In a press actuator, this part joins the housing to the base plate that carries the drive, and lets the housing slide to tension a belt. The datum is the base plate's top face and the housing's axis; x points to the motor.

- Sensor ring on the housing's end: 175.92 mm across, underside at height 15, to be centred. Twelve M8 x 50 screws on a 164 mm circle, every 30° from 15°, come from below, through the ring, into threads that start 32 mm above its underside.
- These screws carry 85 kN together.
- A hub of 128 mm hangs through the ring and must touch nothing.
- Base plate: 212 mm wide, starting at x = -106; guide slot 152 x 146 mm, long side along x; M10 threads at x, y = ±86.
- Travel: 3 mm either way along x.
- Two jack screws push at y = ±70, height 8.5, from a bar at x = 114.
- 80 a year.

This plate clamps, centres and slides, so it needs flat faces and two true diameters. It is C45 bright flat bar, milled from both sides and blackened.

On top, a recess of 176 mm, 2 deep, centres the sensor ring. Below, a spigot of 145.92 mm, 3 high, runs in the base plate's slot and keeps the housing in line while it moves. The through bore is 134 mm, which leaves the hub 3 mm of air.

The plate slides on its underside, so the M8 heads must be sunk: counterbores 14 mm across and 9 deep. At 17 mm thickness, 6 mm of steel stays between head and ring. Each head pulls 7.1 kN, a shear of 7,100 / (π × 13 × 6) = 29 MPa. The screws then reach 12 mm into the housing.

Four slots, 17 x 11 mm, give the M10 clamping screws their 6 mm of travel. The plate ends at x = 110, 4 mm short of the bar, so it can move the full 3 mm toward it.

The part in CadQuery (millimetres):

```python
"""Tube plate."""

import cadquery as cq

CLEARANCE = {2: 2.2, 4: 4.5, 5: 5.5, 6: 6.6, 8: 9, 10: 11}
RUNNING_PLAY = 0.08
EDGE = 0.5
BASE_W = 212
BASE_CORNER = 2
BASE_X0 = -BASE_W / 2
PLATE_T, PLATE_X1, PLATE_SCREW = 17, 110, 86
PLATE_SCREWS = [(sx * PLATE_SCREW, sy * PLATE_SCREW) for sx, sy in ((1, 1), (-1, 1), (-1, -1), (1, -1))]
TENSION_TRAVEL = 6  # the tube plate slides this far on the base plate
PLATE_BORE, PLATE_SPIGOT_D, PLATE_SPIGOT = 134, 146, 3
PLATE_RECESS, PLATE_SINK_D, PLATE_SINK = 2, 14, 9
GROOVE_ANGLE = 30
RIM_CIRCLE = 164
RIM_SCREWS = 12
RIM_D = 176

PLATE_L = PLATE_X1 - BASE_X0
PLATE_MIDDLE = (BASE_X0 + PLATE_X1) / 2

spigot = (
    cq.Workplane("XY")
    .circle((PLATE_SPIGOT_D - RUNNING_PLAY) / 2)
    .extrude(-PLATE_SPIGOT)
    .faces("<Z")
    .edges()
    .chamfer(EDGE)
)
underside = cq.Workplane("XY").workplane(invert=True)

plate = (
    cq.Workplane("XY")
    .moveTo(PLATE_MIDDLE, 0)
    .rect(PLATE_L, BASE_W)
    .extrude(PLATE_T)
    .edges("|Z")
    .fillet(BASE_CORNER)
    .faces(">Z")
    .workplane(origin=(0, 0, PLATE_T))
    .pushPoints(PLATE_SCREWS)
    .slot2D(CLEARANCE[10] + TENSION_TRAVEL, CLEARANCE[10])
    .cutThruAll()
    .union(spigot)
    .faces(">Z")
    .workplane(origin=(0, 0, PLATE_T))
    .cboreHole(PLATE_BORE, RIM_D, PLATE_RECESS)
    .copyWorkplane(underside)
    .polarArray(RIM_CIRCLE / 2, GROOVE_ANGLE + 180 / RIM_SCREWS, 360, RIM_SCREWS)
    .cboreHole(CLEARANCE[8], PLATE_SINK_D, PLATE_SINK)
)

result = plate
```
